- Holds the lift motor of a pipetting workstation between two frame plates. The motor hangs below with its ball screw pointing up.
- Datum: the screw's axis, and the motor's mounting face as height 0.
- Motor: NEMA 23, 57 mm square, pilot 38.1 mm across and 1.6 mm high, four 5.2 mm holes on a 47.14 mm square in a 5 mm flange.
- Frame plates: 12 mm thick, inner faces 89 mm to either side, reaching from 50 mm in front of the axis to 37 mm behind.
- Lift rails come to 40 mm in front of the axis; an electrics plate stands 37 mm behind it.
- The lift's saddle must be stopped with its lower edge at height 18, by two rubber buffers 10 mm across and 3 mm thick, 50 mm to either side and 28 mm in front.
- Load: up to 1 kN upward while tips are pressed on; about 60 N of head weight downward at rest.
- 150 a year.

Pressing tips on drives the screw upward, and the motor hangs below: its flange then bears on the plate, and the four M5 screws mainly carry the weight of motor and head.

The shelf is a plain block of 6061-T6, 178 x 74 x 15 mm, milled in a vise. Its length fills the gap between the frame plates. Its depth leaves 2 mm to the rails and 1 mm to the electrics plate. The saddle stops at 18 mm on 3 mm buffers, which sets the thickness at 15 mm.

The weakest section is beside the 38.2 mm pilot bore: 1,000 × 178 / 4 / (35.8 × 15² / 6) = 33 MPa, low for this alloy. A 12 mm plate would bend about twice as far, (15 / 12)³.

Two M5 screws enter each end through the frame plates, with 8 mm of thread. The motor's threads are blind, so the top stays closed around them.

CAD program (OpenSCAD, mm):

```openscad
// Motor shelf.

$fn = 96;

PLATE = 12;
CHEEK_X = 95;
CHEEK_BACK_Y = 205;
SHELF_Y = 130;
SHELF_T = 15;
SCREW_Y = 168;
NEMA23_PILOT = 38.1;
NEMA23_HOLES = 47.14;
NEMA23_DEEP = 5;  // of the flange with its plain holes
THREAD_PITCH = 0.8;  // M5
eps = 0.01;

// Blind tapped hole that goes up from z = 0, for a screw with this much of its length in the other piece.
module blind_hole(d, length, grip) {
    translate([0, 0, -eps]) {
        cylinder(d = d, h = length - grip + 2 * THREAD_PITCH + eps);
        cylinder(d = d - THREAD_PITCH, h = length - grip + 5 * THREAD_PITCH + eps);
    }
}

module cross_plate(thickness) {
    translate([-(CHEEK_X - PLATE / 2), SHELF_Y - SCREW_Y, 0])
        cube([2 * CHEEK_X - PLATE, CHEEK_BACK_Y - 1 - SHELF_Y, thickness]);
}

module lift_motor_screws() {
    for (i = [-1, 1], j = [-1, 1])
        translate([i * NEMA23_HOLES / 2, j * NEMA23_HOLES / 2, 0])
            blind_hole(5, 12, NEMA23_DEEP);
}

module shelf_screws() {
    for (s = [-1, 1], y = [142, 192])
        translate([s * (CHEEK_X - PLATE / 2), y - SCREW_Y, SHELF_T / 2])
            rotate([0, -90 * s, 0])
                blind_hole(5, 20, PLATE);
}

difference() {
    cross_plate(SHELF_T);
    translate([0, 0, -eps])
        cylinder(d = NEMA23_PILOT + 0.1, h = SHELF_T + 2 * eps);  // NEMA 23
    lift_motor_screws();
    shelf_screws();
}
```
